A polyurethane seal strip, 12.7 x 1, lies in a groove along a linear axis. Ahead of the moving driver it has to be lifted out and led up over it, and behind the driver let down again. Design the ramp; one at each end of the driver, so 6,000 a year.

x is from the driver's middle, z from the base, and everything is centred on the strip. The driver's top is at z 50.8 and its end at x 24.5. From x 13 to that end it has a seat at z 49.6, at least 2.7 mm wide to each side of the middle from x 15 on, where its 2 mm corner radius ends, with a 3 mm hole, 5.5 deep, at x 18.5. The strip's underside must go from z 51 at x 24.5 to z 41.5 at x 47.7, in two 16 mm bends with a 38° slope between. Below the strip is a slot 7.5 wide, open downward to the screw at z 28.5. Above the strip there is 0.3 mm of air. Speed is 500 mm/s, without lubrication, in any attitude.

The strip slides over this part all the time, so acetal is the material: low friction, no grease. Moulding gives the curved deck directly.

The deck is 5 mm wide and 1.2 mm thick. It follows the strip's curve 0.2 mm below it and lies flush with the driver's top, so there is no step. At 5 mm it passes through the 7.5 mm slot with 1.25 mm to spare each side. Its nose runs out straight at 18° and ends about 0.8 mm below the strip's seat, so it always comes in under the strip and never butts on it.

A deck that thin would bend where it overhangs the driver, so a rib 1.2 mm thick stands under it, 19 mm long and down to z 40 at its lowest.

A 3.1 mm peg presses into the 3 mm hole. It is 4.5 mm long, far more than the room above the strip, so a guide that has worked loose still can't get out.

CAD program (build123d, mm):

```python
"""Band guide. A ramp that reaches into the slot under the band, peels it out of its groove and lifts it over the driver's bridge."""

import math
from build123d import *

PROFILE_H = 44
GROOVE_DEEP = 2.5
SLIDE_L = 100
SLIDE_TOP = 64
DRIVER_L = 49  # the driver's length; it ends at half of this from x = 0
BRIDGE_TOP = 50.8
PEG_X = 18.5
PEG_D = 3
PEG_TIGHT = 0.1
PEG_L = 4.5
BAND_T = 1
BAND_Z0 = PROFILE_H - GROOVE_DEEP
BAND_R, BAND_ANGLE, BAND_CREST, BAND_PLAY = 16, 38, DRIVER_L / 2, 0.2  # the wave
BAND_LIFT = BRIDGE_TOP + BAND_PLAY - BAND_Z0
BAND_RAMP = (BAND_LIFT - 2 * BAND_R * (1 - math.cos(math.radians(BAND_ANGLE)))) / math.sin(math.radians(BAND_ANGLE))
BAND_FOOT = BAND_CREST + 2 * BAND_R * math.sin(math.radians(BAND_ANGLE)) + BAND_RAMP * math.cos(math.radians(BAND_ANGLE))
GUIDE_W, GUIDE_T, GUIDE_PLAY, GUIDE_X0, RIB_L, RIB_Z0 = 5, 1.2, 0.2, 15, 19, 40
GUIDE_X1, GUIDE_RUN_OUT = 47, 18  # its nose runs out at this slope, 0.8 under the band's seat
DECK_Z = BRIDGE_TOP - GUIDE_T
DRAFT = 0.6
HIGH = (Align.CENTER, Align.CENTER, Align.MAX)


def band_line(above, first=0, last=0, end=SLIDE_L / 2):
    """The wave's middle line from the driver's middle out to x = end, shifted up by above; drawn in x, z. First and last: the slopes at which it runs out straight."""
    over, under, low = BAND_R + above, BAND_R - above, BAND_Z0 + BAND_T / 2
    crest, upper = (Vector(BAND_CREST, low + BAND_LIFT - BAND_R) + Vector(0, over).rotate(Axis.Z, -slope) for slope in (first, BAND_ANGLE))
    lower, foot = (Vector(BAND_FOOT, low + BAND_R) - Vector(0, under).rotate(Axis.Z, -slope) for slope in (BAND_ANGLE, last))
    with BuildLine(mode=Mode.PRIVATE) as line:
        Line((0, crest.Y + crest.X * math.tan(math.radians(first))), crest)
        RadiusArc(crest, upper, over)
        Line(upper, lower)
        RadiusArc(lower, foot, -under)
        Line(foot, (end, foot.Y - (end - foot.X) * math.tan(math.radians(last))))
    return line.wire()


def band_strip(low, high, **run_out):
    """The face between two such lines."""
    lines = band_line(low, **run_out), band_line(high, **run_out)
    with BuildSketch() as strip:
        with BuildLine():
            add(lines)
            Line(lines[0] @ 0, lines[1] @ 0)
            Line(lines[0] @ 1, lines[1] @ 1)
        make_face()
    return strip.sketch


top = -BAND_T / 2 - BAND_PLAY
deck, beneath = band_strip(top - GUIDE_T, top, last=GUIDE_RUN_OUT), band_strip(-1.5 * BAND_LIFT, top - GUIDE_T / 2, last=GUIDE_RUN_OUT)
with BuildPart() as rib:
    with BuildSketch(Plane.XY.offset(RIB_Z0)):
        with Locations((DRIVER_L / 2 + GUIDE_PLAY, 0)):
            Rectangle(RIB_L, GUIDE_T, align=(Align.MIN, Align.CENTER))
    extrude(amount=DECK_Z + GUIDE_T - RIB_Z0, taper=-DRAFT)
    with BuildSketch(Plane.XZ):
        add(beneath)
    extrude(amount=GUIDE_W, both=True, mode=Mode.INTERSECT)
with BuildPart() as guide:
    with BuildSketch(Plane.XZ):
        add(deck)
        with Locations((GUIDE_X0, 0)):
            Rectangle(GUIDE_X1 - GUIDE_X0, SLIDE_TOP, align=Align.MIN, mode=Mode.INTERSECT)
    extrude(amount=GUIDE_W / 2, both=True)
    add(rib.part)
    with Locations((PEG_X, 0, DECK_Z)):
        Cylinder((PEG_D + PEG_TIGHT) / 2, PEG_L, align=HIGH)
    chamfer(guide.edges().filter_by(GeomType.CIRCLE).filter_by(lambda e: e.is_closed).sort_by(Axis.Z)[0], 0.4)

result = guide.part
```
